- Drives the middle one of three concentric shafts in a robot's forearm.
- Datum: rear end of that shaft, z = 0, z to the rear.
- Shaft: Ø35, below z = 0, with a 6 x 14 key centred at −17.
- Pinion: module 2, 29 teeth, 84 mm off the axis, z = 2 to 16; ratio 55 to 29.
- Outer shaft's wheel: its rear face lies at z = 0. A 50 x 72 x 12 bearing sits in it, z = −12 to 0, and must be carried by this part. Its bore is Ø56 from −14 to −40.
- Inner shaft: Ø20, turns separately, in a 20 x 42 x 12 bearing at z = 4 to 16 that this part must hold. Its wheel's teeth begin at z = 18.
- A Ø52 pinion on the same 84 mm centres must slide past.
- Peak 57 N m, 1,600 rpm, in grease.
- 1,500 a year.

This part is a gear, a hub and two bearing seats in 50 mm of length. One piece of 16MnCr5 keeps them all true to each other. It is turned, keyed, hobbed and case-hardened, and then its seats and flanks are ground.

The ratio gives 55 teeth with a tip of Ø114. The other pinion then passes with 84 − 57 − 26 = 1 mm to spare. The teeth are 14 mm wide, with 2 mm to the wheel on each side.

The hub is 34 mm long and Ø50 outside, where the outer bearing is pressed on up to a Ø56 collar. Inside it is pressed on the shaft with 0.03 mm. If the key carried the peak alone, it would see 57,000 / 17.5 / (2.5 x 8) = 163 MPa.

A 4 mm shoulder, bored Ø30, stops the shaft on one side and the inner bearing on the other, and clears the Ø20 shaft.

The part in build123d (millimetres):

```python
"""J5 wheel. The brief's datum, the rear end of the shaft, lies at z = -48 here; z runs to the rear in both."""

import math
from collections import namedtuple
from build123d import *

FOREARM_LENGTH = 1260  # elbow to wrist centre
BEARING = {"6002": (15, 32, 9), "6004": (20, 42, 12), "6302": (15, 42, 13), "6804": (20, 32, 7), "6806": (30, 42, 7), "6906": (30, 47, 9), "6010": (50, 80, 16), "7210": (50, 90, 20),
           "6910": (50, 72, 12), "6912": (60, 85, 13), "25x52": (25, 52, 23), "40x80": (40, 80, 28), "60x110": (60, 110, 34)}  # bore, outside, width: ISO 15, and three spherical roller bearings
Key = namedtuple("Key", "w h length seat hub")  # DIN 6885 A: depths in shaft and hub
KEY_6 = Key(6, 6, 14, 3.5, 2.8)
KEY_6_LONG = KEY_6._replace(length=25)
LEAD_IN = 0.8  # chamfer at the mouth of a seat and on turned edges
PRESS = 0.03  # a pressed shaft is so much over its bore
TIGHT = 0.015
BACKLASH = 0.08


def up(w):
    return Pos(0, 0, w)


def polar(radius, angle, centre=(0, 0)):
    return centre[0] + radius * math.cos(math.radians(angle)), centre[1] + radius * math.sin(math.radians(angle))


def ring(radius, count, first=0):
    return [polar(radius, first + 360 * k / count) for k in range(count)]


def outline(points):
    """A polygon; a third number rounds that corner."""
    with BuildSketch() as sketch:
        with BuildLine():
            Polyline(*[p[:2] for p in points], close=True)
        make_face()
        for p in points:
            if len(p) > 2:
                fillet(sketch.vertices().sort_by_distance((*p[:2], 0))[0], p[2])
    return sketch.sketch


def slab(sketch, frame, thick, edge=0, foot=0, draft=0):
    """A sketch raised from a frame, with its far edge and its near edge rounded."""
    way = Vector(0, 0, math.copysign(1, thick))
    with BuildPart() as part:
        extrude(sketch, abs(thick), dir=way, taper=draft)
        for index, radius in ((-1, edge), (0, foot)):
            if radius:
                fillet(part.faces().sort_by(Axis((0, 0, 0), way))[index].edges(), radius)
    return part.part.moved(frame)


def turned(profile, frame=Location()):
    """A profile of (radius, height) turned about the frame's z."""
    with BuildPart() as part:
        revolve(Plane.XZ * outline(profile), Axis.Z)
    return part.part.moved(frame)


def stepped(outside, inside=()):
    """The profile of a lathe piece from its steps (diameter, from, to) outside and inside, with every free edge chamfered."""
    loop = [(d / 2, z) for d, low, high in outside for z in (low, high)]
    loop += [(d / 2, z) for d, low, high in inside[::-1] for z in (high, low)] or [(0, loop[-1][1]), (0, loop[0][1])]
    profile = []
    for before, here, after in zip(loop[-1:] + loop, loop, loop[1:] + loop[:1]):
        a, b = Vector(*before) - Vector(*here), Vector(*after) - Vector(*here)
        if here[0] and b.cross(a).Z > 0 and min(a.length, b.length) > 2.2 * LEAD_IN:
            profile += [(here[0] + v.X, here[1] + v.Y) for v in (a.normalized() * LEAD_IN, b.normalized() * LEAD_IN)]
        else:
            profile.append(here)
    return profile


def keyway(d, key, low, high):
    """The slot in a hub's bore, toward +x."""
    return Solid.make_box(d / 2 + key.hub, key.w, high - low, Plane((0, -key.w / 2, low)))


Reducer = namedtuple("Reducer", "carrier body flange pilot low high top bore seals bolts screw output ways well dowels", defaults=((), 0, None))
J4_REDUCER = Reducer(150, 180, 216, 150, 37, 53, 60, 64, (136, 158), ring(99, 16, 11.25), 8, [(10, ring(56, 8, 22.5))], ring(43, 2), 96, (10, ring(56, 4, 45)))
Gear = namedtuple("Gear", "module teeth low high")
WRIST_MODULE, WRIST_FACE = 2, 14
WRIST_TEETH = {"J4": (60, 24), "J5": (55, 29), "J6": (49, 35)}  # wheel, pinion: stepped, so that each pinion passes the wheels that lie before its own


def tip(gear):
    return gear.module * (gear.teeth + 2)


def flank(module, teeth, backlash=BACKLASH):
    """Points (radius, half the tooth's angle) up an involute of 20 degrees, from the root to the tip."""
    pitch, pressure = module * teeth / 2, math.radians(20)
    base, root = pitch * math.cos(pressure), pitch - 1.25 * module
    involute = lambda a: math.tan(a) - a
    half = lambda r: math.degrees((math.pi - backlash) * module / 4 / pitch + involute(pressure) - involute(math.acos(min(base / r, 1))))
    first = max(base, root)
    radii = [first + (pitch + module - first) * (k / 4) ** 1.4 for k in range(5)]
    return [(root, half(first))] * (root < base) + [(r, half(r)) for r in radii]


def tooth_gaps(gear):
    """What the hob takes out; a tooth stands on +x."""
    points, step = flank(gear.module, gear.teeth), 360 / gear.teeth
    sides = [[polar(r, half) for r, half in points], [polar(r, step - half) for r, half in points]]
    with BuildSketch() as gap:
        with BuildLine():
            for run in sides:
                Spline(*run[-5:])
                if len(run) > 5:
                    Line(*run[:2])
            Line(sides[0][0], sides[1][0])
            Polyline(sides[0][-1], polar(tip(gear) / 2 + 1, step / 2), sides[1][-1])
        make_face()
    body = slab(gap.sketch, up(gear.low), gear.high - gear.low)
    return [body.moved(Rot(0, 0, k * step)) for k in range(gear.teeth)]


FOREARM_FACE, MOTOR_FACE = -265, -129  # along x
GEARBOX_WALL = 12
J4_FACE = 265  # the reducer's output face, from the wrist centre
TUBE_FRONT = J4_FACE + J4_REDUCER.high
J4_BEARING_Z = 9
PLANES = {"J6": -30, "J5": -46, "J4": -62}  # the front face of each wheel
WHEEL = {j: Gear(WRIST_MODULE, WRIST_TEETH[j][0], z, z + WRIST_FACE) for j, z in PLANES.items()}
WRIST_Z = -FOREARM_LENGTH - MOTOR_FACE  # the wrist centre
Shaft = namedtuple("Shaft", "d wall front back keys body seats over")  # body: its diameter between the seats (from, to), which are so much over for the bearings: k5
J4_FRONT_SEAT, J4_REAR_SEAT = WRIST_Z + TUBE_FRONT + J4_BEARING_Z, FOREARM_FACE - MOTOR_FACE - BEARING["6010"][2]
SHAFTS = {"J4": Shaft(50, 6, WRIST_Z + 290, -92, ((KEY_6_LONG, WRIST_Z + 306), (KEY_6, -114)), 49.95, ((J4_FRONT_SEAT - 1, J4_FRONT_SEAT + BEARING["6010"][2] + 1), (J4_REAR_SEAT - 1, -92)), TIGHT),
          "J5": Shaft(35, 6, WRIST_Z + 176, -48, ((KEY_6_LONG, WRIST_Z + 194), (KEY_6, -65)), 35, (), 0),
          "J6": Shaft(20, 0, WRIST_Z + 50, -5, ((KEY_6_LONG, WRIST_Z + 66), (KEY_6, -24)), 19.95, ((-45, -5),), 0.01)}
WHEEL_BORE = {j: shaft.d + shaft.over - PRESS for j, shaft in SHAFTS.items()}
STACK_END = -GEARBOX_WALL - 0.5  # the J6 wheel's end, where its tail bearing stands; that floats in the housing's wall
J5_JOURNAL = BEARING["6910"][0] + TIGHT
WHEEL_PROFILE = {
    "J4": stepped([(62, FOREARM_FACE - MOTOR_FACE, -88), (86, -88, -62), (tip(WHEEL["J4"]), -62, -48)], [(WHEEL_BORE["J4"], FOREARM_FACE - MOTOR_FACE, SHAFTS["J4"].back), (42, SHAFTS["J4"].back, -88), (56, -88, -62), (66, -62, -60), (BEARING["6910"][1] - TIGHT, -60, -48)]),
    "J5": stepped([(J5_JOURNAL, -82, -48), (56, -48, -46), (tip(WHEEL["J5"]), -46, -32)], [(WHEEL_BORE["J5"], -82, SHAFTS["J5"].back), (30, SHAFTS["J5"].back, -44), (BEARING["6004"][1] - TIGHT, -44, -32)]),
    "J6": stepped([(26, -32, -30), (tip(WHEEL["J6"]), -30, -16), (24, -16, STACK_END)], [(WHEEL_BORE["J6"], -32, STACK_END)]),
}
joint = "J5"

with BuildPart() as part:
    add(turned(WHEEL_PROFILE[joint]))
    add([*tooth_gaps(WHEEL[joint]), keyway(SHAFTS[joint].d, KEY_6, -140, 0)], mode=Mode.SUBTRACT)

result = part.part
```
